- Stiffens the 8 mm aluminium frame plate of a climbing robot between its two track suspensions, which hang at x = ±270 mm from the middle.
- Two are used, one each side of the centre, standing on the plate.
- M6 screws come up through the plate at x = ±70, ±180, ±240, ±300 and ±345 mm. They reach 12 mm above it.
- Beneath the part the plate is cut away from x = -55 to 55 and from ±85 to ±160 mm.
- Worst load: a rope catch twists the plate about x. It pushes one part up and the other down, with at most 0.78 kN at each of the two screws nearest the middle.
- A cover lies 47 mm above the plate.
- Damp air under the cover. 40 a year.

The plate is weakest where it is cut away, so the part has to bridge those gaps as a beam. A flat bar on edge does this with the least work: 12 × 25 mm in 6061-T6, sawn to 720 mm and tapped in a jig. It ends 15 mm beyond the last screws.

The two loads of 0.78 kN stand 200 mm inside the suspensions, so between them the bar sees at most 157 N m. Its section modulus is 12 × 25² / 6 = 1,250 mm³, which gives 125 MPa. At the screw holes the thread takes half the width from the lower part of the bar, and the stress is about 215 MPa. 6061-T6 yields at about 275 MPa, and the plate takes a share of the load.

The ten M6 threads are blind and 14 mm deep, which takes the screws' 12 mm. At 25 mm high the bar leaves 22 mm under the cover for cables to cross.

The part in CadQuery (millimetres):

```python
"""Support rib. Its origin lies in the middle of the bar, 12.5 mm above the plate; the threads open downward, to the plate."""

import cadquery as cq

BOTH = (1, -1)
RIB_SIZE = (720, 12, 25)
RIB_XS = (70, 180, 240, 300, 345)
PITCH = {3: 0.5, 4: 0.7, 5: 0.8, 6: 1, 8: 1.25, 10: 1.5, 12: 1.75}

RIB_THREADS = [(a * x, 0) for a in BOTH for x in RIB_XS]
m, depth = 6, 14

# A blind thread is drilled three pitches deeper.
rib = (
    cq.Workplane("XY")
    .box(*RIB_SIZE)
    .faces("<Z")
    .workplane()
    .pushPoints(RIB_THREADS)
    .hole(m - PITCH[m], depth + 3 * PITCH[m])
    .faces("<Z")
    .workplane()
    .pushPoints(RIB_THREADS)
    .hole(m, depth)
)

result = rib
```
